This needle sets the speed of a 10 mm air piston by throttling one small hole. Depths are from the body's side face, with the valve fully open.
1. The hole is 0.975 to 1.0 mm in diameter after coating. It starts 6.98 mm deep, at the bottom of a 140° drilled cone.
2. The housing has an M2.5 × 0.35 thread from 1.7 mm above the face to 2.1 mm below, then a 2.8 mm gland to 5.4 mm. The needle is put in from the gland end and must not come out through the thread.
3. From open to shut takes three turns, and every turn must change the flow. Shutting hard must not jam it.
4. Seal in the gland with a 1.8 × 0.6 mm O-ring.
5. A lock nut 1.5 mm high sits on the housing, and must still have thread when the valve is shut.
6. It is set with a small screwdriver.

Three turns move the needle only 1.05 mm, so the taper must be slim: 2° a side, from 0.97 mm at its root, which just passes the smallest hole. It is long enough to stay in the hole when open, so each turn changes the gap by about π × 0.95 × 0.35 × tan 2° = 0.036 mm².

A taper driven home would wedge and could twist off. So a 60° shoulder behind it lands on the hole's edge, shuts the valve and stops the needle.

The 2.75 mm collar runs in the gland and is too big for the M2.5 thread, which keeps the needle captive. Its groove squeezes the O-ring's cord by 0.1 mm.

The stem stands 5.2 mm out when open, so the lock nut still has thread when shut. Its slot is 0.5 mm wide. In C360 brass I turn the stem and saw the slot while the rest is still stiff bar, and turn the thin taper last. Then it is nickel plated.

CAD program (build123d, mm):

```python
"""Needle."""

from math import radians, tan
from build123d import *

VALVE_THREAD, VALVE_PITCH = 4, 0.35
NEEDLE_THREAD, NEEDLE_PITCH = 2.5, 0.35
VALVE_CORE = VALVE_THREAD - VALVE_PITCH
DRILL_ANGLE = 140
BREAK = 0.15  # broken edge on small turned pieces
PLAY = 0.05  # on the diameter of a running fit
JET_D = 1
VALVE_DRILL_DEPTH = 6.5
HOUSING_SHANK_L = 5.4
GLAND_D = 2.8
GLAND_DEPTH = 3.3
NEEDLE_OUT, NEEDLE_END_D, NEEDLE_END_L = 5.2, 1.9, 0.8
NEEDLE_SLOT_W, NEEDLE_SLOT_DEPTH = 0.5, 0.7
NEEDLE_RELIEF_D, NEEDLE_RELIEF_W = 2, 1.1
NEEDLE_GROOVE_AT, NEEDLE_GROOVE_W, NEEDLE_GROOVE_D = 2.8, 0.8, 1.8
NEEDLE_COLLAR_END, NEEDLE_NOSE_D = 4.1, 1.6
NEEDLE_SHOULDER = 60  # included angle of the cone that shuts the valve and stops the needle
NEEDLE_ROOT_D = JET_D - 0.03  # the taper's thick end, which just passes the anodised seat
NEEDLE_TAPER, NEEDLE_POINT_L = 2, 0.15  # degrees a side, and the chamfer that finds the seat
NEEDLE_DIP = 1.2  # length of taper in the seat when shut
NEEDLE_TURNS = 3  # from wide open, as drawn, to shut
DOWNWARD = (Align.CENTER, Align.CENTER, Align.MAX)


def cone_length(d, angle=DRILL_ANGLE):
    """Length of a point of that included angle."""
    return d / 2 / tan(radians(angle / 2))


GLAND_END = GLAND_DEPTH - HOUSING_SHANK_L
SEAT_DEPTH = VALVE_DRILL_DEPTH + cone_length(VALVE_CORE - JET_D)
NEEDLE_SEATS_AT = SEAT_DEPTH - NEEDLE_TURNS * NEEDLE_PITCH  # where the shoulder is as wide as its seat
NEEDLE_IN = NEEDLE_SEATS_AT + NEEDLE_DIP + NEEDLE_POINT_L
NEEDLE_ROOT_AT = NEEDLE_SEATS_AT + cone_length(JET_D - NEEDLE_ROOT_D, NEEDLE_SHOULDER)
NEEDLE_NOSE_END = NEEDLE_SEATS_AT - cone_length(NEEDLE_NOSE_D - JET_D, NEEDLE_SHOULDER)
NEEDLE_TIP_D = NEEDLE_ROOT_D - 2 * (NEEDLE_IN - NEEDLE_POINT_L - NEEDLE_ROOT_AT) * tan(radians(NEEDLE_TAPER))
NEEDLE_NOSE = [(NEEDLE_TIP_D - 2 * NEEDLE_POINT_L, -NEEDLE_IN), (NEEDLE_TIP_D, NEEDLE_POINT_L - NEEDLE_IN),
               (NEEDLE_ROOT_D, -NEEDLE_ROOT_AT), (NEEDLE_NOSE_D, -NEEDLE_NOSE_END), (NEEDLE_NOSE_D, -NEEDLE_COLLAR_END)]


def half_section(points, plane=Plane.XZ):
    """The sketch of a round piece, from (radius, z) corners."""
    with BuildSketch(plane) as section:
        with BuildLine():
            Polyline(*points, close=True)
        make_face()
    return section.sketch


end, stem, collar = NEEDLE_END_D / 2, NEEDLE_THREAD / 2, (GLAND_D - PLAY) / 2
thread_top, thread_end = NEEDLE_OUT - NEEDLE_END_L, GLAND_END + NEEDLE_RELIEF_W
groove_end = -NEEDLE_GROOVE_AT - NEEDLE_GROOVE_W
with BuildPart() as needle:
    # Slotted end and thread, then a collar that keeps it captive, the O-ring's groove, shoulder and taper
    revolve(half_section([
        (0, NEEDLE_OUT), (end - BREAK, NEEDLE_OUT), (end, NEEDLE_OUT - BREAK), (end, thread_top),
        (stem, thread_top - (stem - end)), (stem, thread_end), (NEEDLE_RELIEF_D / 2, thread_end),
        (NEEDLE_RELIEF_D / 2, GLAND_END), (collar, GLAND_END), (collar, -NEEDLE_GROOVE_AT),
        (NEEDLE_GROOVE_D / 2, -NEEDLE_GROOVE_AT), (NEEDLE_GROOVE_D / 2, groove_end), (collar, groove_end),
        (collar, BREAK - NEEDLE_COLLAR_END), (collar - BREAK, -NEEDLE_COLLAR_END),
        *[(d / 2, z) for d, z in reversed(NEEDLE_NOSE)], (0, -NEEDLE_IN)]), Axis.Z)
    with Locations((0, 0, NEEDLE_OUT)):
        Box(NEEDLE_THREAD, NEEDLE_SLOT_W, NEEDLE_SLOT_DEPTH, align=DOWNWARD, mode=Mode.SUBTRACT)

result = needle.part
```
